- One of three upright screws that raise a robot's load plate together. Datum: underside of its gear, z 0.
- Nut: bronze, Tr20 x 4, 28 mm long. Its lower face travels from z 21 to z 81, and must meet a stop on the screw at z 19.
- Gear: 16 mm wide, bore 18, on a 6 x 6 x 14 key.
- Below the gear: a thrust bearing, bore 17, from z -9 to 0; a ball bearing, bore 12, from z -25 to -15; then an M12 x 1 locknut, 7.6 mm high.
- The load plate comes down to z 111 at its lowest.
- Load: 1.6 kN down or 0.5 kN up at rest; 0.9 kN while turning at 113 rpm. A jam can bring 25 N m.
- The three nuts must stand level once the gears are meshed. For meshing, a 5 mm timing pin through each gear and the base below sets the gear's angle. Each nut's thread is cut in step with its fixing holes.
- Greased, indoors; 600 a year.

Strength isn't the problem. At the 15.2 mm relief under the thread, 1.6 kN gives 9 MPa and a jam's 25 N m about 36 MPa. What matters is that every diameter runs true and that the thread starts at a known angle.

I turn the screw from C45 and grind the journals and the gear seat. A 26 mm collar from z 16 to 19 does two jobs: it presses the load through the gear onto the thrust bearing, and it is the nut's lower stop. The shaft then steps down to 18, 17 and 12 mm, so gear and bearings go on from below. The locknut clamps the ball bearing's inner ring against the shoulder at z -15.

The thread ends at z 110, 1 mm under the plate at its lowest. The keyway is milled with the thread located on a ball stop. Thread and key therefore agree on all three screws, and with the gears meshed on their timing pins the nuts stand level.

The part in CadQuery (millimetres):

```python
"""Lift screw."""

import math
import cadquery as cq

K5 = 0.01
SLIP = 0.01
LEAD_IN = 0.5
RIB_TOP = 100
BEARINGS = {"6201": (12, 32, 10), "6004": (20, 42, 12), "6005": (25, 47, 12), "51103": (17, 30, 9)}
LEAD = 4
SCREW_D = 20
GEAR_W = 16
BASE_T = 20
THRUST_POCKET = 4
BASE_TOP = RIB_TOP + BASE_T
GEAR_Z = BASE_TOP - THRUST_POCKET + BEARINGS["51103"][2]
GEAR_BORE = 18
KEY = (6, 14)
COLLAR_D = 26
COLLAR_H = 3
RELIEF_W = 6
SCREW_TOP = 110
LOCK_D = 12
LOCK_L = 10
THREAD_DEPTH = 2.25
THREAD_PLAY = 0.1


def thread_groove(root_r, crest_r):
    """One turn of a 30 degree trapezoidal groove, right-handed, that starts on +x at z = 0."""
    mean_r = SCREW_D / 2 - LEAD / 4
    half = lambda r: (LEAD / 2 + THREAD_PLAY) / 2 + (r - mean_r) * math.tan(math.radians(15))
    mouth_r = crest_r + 0.3
    path = cq.Wire.makeHelix(LEAD, LEAD, mean_r)
    return (
        cq.Workplane("XZ")
        .polyline([(root_r, -half(root_r)), (mouth_r, -half(mouth_r)), (mouth_r, half(mouth_r)), (root_r, half(root_r))])
        .close()
        .sweep(path, isFrenet=True)
    )


SCREW_FOOT = RIB_TOP - GEAR_Z
SCREW_ROOT = SCREW_D - 2 * THREAD_DEPTH
THREAD_START = GEAR_W + COLLAR_H + RELIEF_W
KEY_Z, KEY_DEPTH = GEAR_W / 2, 3.5
SCREW_FITS = (BEARINGS["6201"][0] + K5, BEARINGS["51103"][0] - SLIP, GEAR_BORE - 0.02)
SCREW_SHOULDER = SCREW_FOOT + BEARINGS["6201"][2]
LOCK_RELIEF = (LOCK_D - 1.6, SCREW_FOOT - 0.5, SCREW_FOOT + 1.5)  # diameter, from, to


def screw_blank():
    (journal, race_seat, gear_seat), (relief, low, high) = SCREW_FITS, LOCK_RELIEF
    foot = SCREW_FOOT - LOCK_L
    corners = [  # diameter, z
        (0, foot),
        (LOCK_D - 2 * 0.8, foot),
        (LOCK_D, foot + 0.8),
        (LOCK_D, low),
        (relief, low),
        (relief, high),
        (journal - 2 * LEAD_IN, high),
        (journal, high + LEAD_IN),
        (journal, SCREW_SHOULDER),
        (race_seat - 2 * 0.3, SCREW_SHOULDER),
        (race_seat, SCREW_SHOULDER + 0.3),
        (race_seat, 0.3),
        (gear_seat, 1),
        (gear_seat, GEAR_W),
        (COLLAR_D, GEAR_W),
        (COLLAR_D, GEAR_W + COLLAR_H),
        (SCREW_ROOT - 0.3, GEAR_W + COLLAR_H),
        (SCREW_ROOT - 0.3, THREAD_START),
        (SCREW_D, THREAD_START),
        (SCREW_D, SCREW_TOP - 2),
        (SCREW_D - 2 * 2, SCREW_TOP),
        (0, SCREW_TOP),
    ]
    return (
        cq.Workplane("XZ")
        .polyline([(d / 2, z) for d, z in corners])
        .close()
        .revolve(360, (0, 0, 0), (0, 1, 0))
    )


keyway = (
    cq.Workplane("YZ")
    .workplane(offset=GEAR_BORE / 2 - KEY_DEPTH)
    .center(0, KEY_Z)
    .slot2D(KEY[1], KEY[0], 90)
    .extrude(KEY[0])
)
screw = screw_blank().cut(keyway)

groove = thread_groove(SCREW_ROOT / 2, SCREW_D / 2)
for z in range(THREAD_START - LEAD, SCREW_TOP + LEAD, LEAD):
    screw = screw.cut(groove.translate((0, 0, z)), clean=False)

result = screw
```
